A sliding carriage in a wire belt conveyor carries a roller below its two rails. This part hangs the roller's far end from the far rail. Sizes are from the rail's rear end, underside and inner face.

- Rail: 10 mm thick, 60 mm high.
- Roller axle: fixed, tapped M6, 40 mm ahead and 31 mm below.
- The roller's bush ends 5.5 mm inboard of the rail's inner face. A fixed guide passes 2 mm outboard of that face.
- The carriage's outward travel ends when this part meets a fixed 13 mm screw head, 87 mm ahead and 54 mm below.
- A cross shield joins the inner face, 29 to 40 mm ahead of the roller's axis and up to 33 mm above it.
- If the belt jams, it pulls this end of the roller forward with 395 N.
- Thirty a year, hosed daily at up to 80 °C.

Only 7.5 mm lies between the roller's bush and the fixed guide, so the part has to be flat. It is a plate of 5 mm stainless 304, laser-cut and welded to the rail's inner face. That leaves 0.5 mm to the bush and 2 mm to the guide. The axle's M6 screw is countersunk, because any head standing out would strike the guide. The countersink is about 3.4 mm deep, which 5 mm plate can hold.

The plate is 80.5 mm long. Its rear edge is level with the rail's end, and its front edge lies where it meets the stop screw's head: 87 - 6.5 = 80.5 mm. 

It is 76 mm high. The top 12 mm laps the rail for the welds and the bottom reaches 10 mm below the stop screw's axis.

Strength is ample: 395 x 31 = 12,200 N mm over 5 x 80.5² / 6 = 5,400 mm³ is about 2 N/mm².

The model, in CadQuery:

```python
"""Far carriage plate. The origin is on the roller's axis, in the middle of the plate's thickness; x points to the rear, y outboard and z up."""

import cadquery as cq

PLATE = 5
CORNER = 3  # radius of cut corners that hands meet
THREAD = {4: (7, 2.8, 3.2, 4.5, 0.7), 5: (8, 3.5, 4.7, 5.5, 0.8), 6: (10, 4, 5.2, 6.6, 1), 8: (13, 5.3, 6.8, 9, 1.25), 10: (16, 6.4, 8.4, 11, 1.5), 14: (21, 8.8, 12.8, 15, 2)}
CLEAR = {d: row[3] for d, row in THREAD.items()}
SINK = 2.24  # ISO 10642 head, in diameters
ROD_D = 14
BED_RODS = [(828, 1120), (1195, 1120)]
STORAGE_ROLLER = (381, 1045)
STROKE = 400
SLIDE_Z = 1076
SLIDE_END = BED_RODS[0][0] - ROD_D / 2 - STROKE
CARRIAGE_STOP = (334, 1022)  # axis of the stop screw, as x and z in the machine
CARRIAGE_PLATE_X, CARRIAGE_PLATE_Z, CARRIAGE_PLATE_LAP = CARRIAGE_STOP[0] + THREAD[8][0] / 2, 1012, 12

result = (
    cq.Workplane("XY", origin=(CARRIAGE_PLATE_X - STORAGE_ROLLER[0], 0, CARRIAGE_PLATE_Z - STORAGE_ROLLER[1]))
    .box(
        SLIDE_END - CARRIAGE_PLATE_X,
        PLATE,
        SLIDE_Z + CARRIAGE_PLATE_LAP - CARRIAGE_PLATE_Z,
        centered=(False, True, False),
    )
    .edges("|Y")
    .fillet(CORNER)
    .faces(">Y")
    .workplane(origin=(0, 0, 0))
    .cskHole(CLEAR[6], 2 * SINK * 3, 90)
)
```
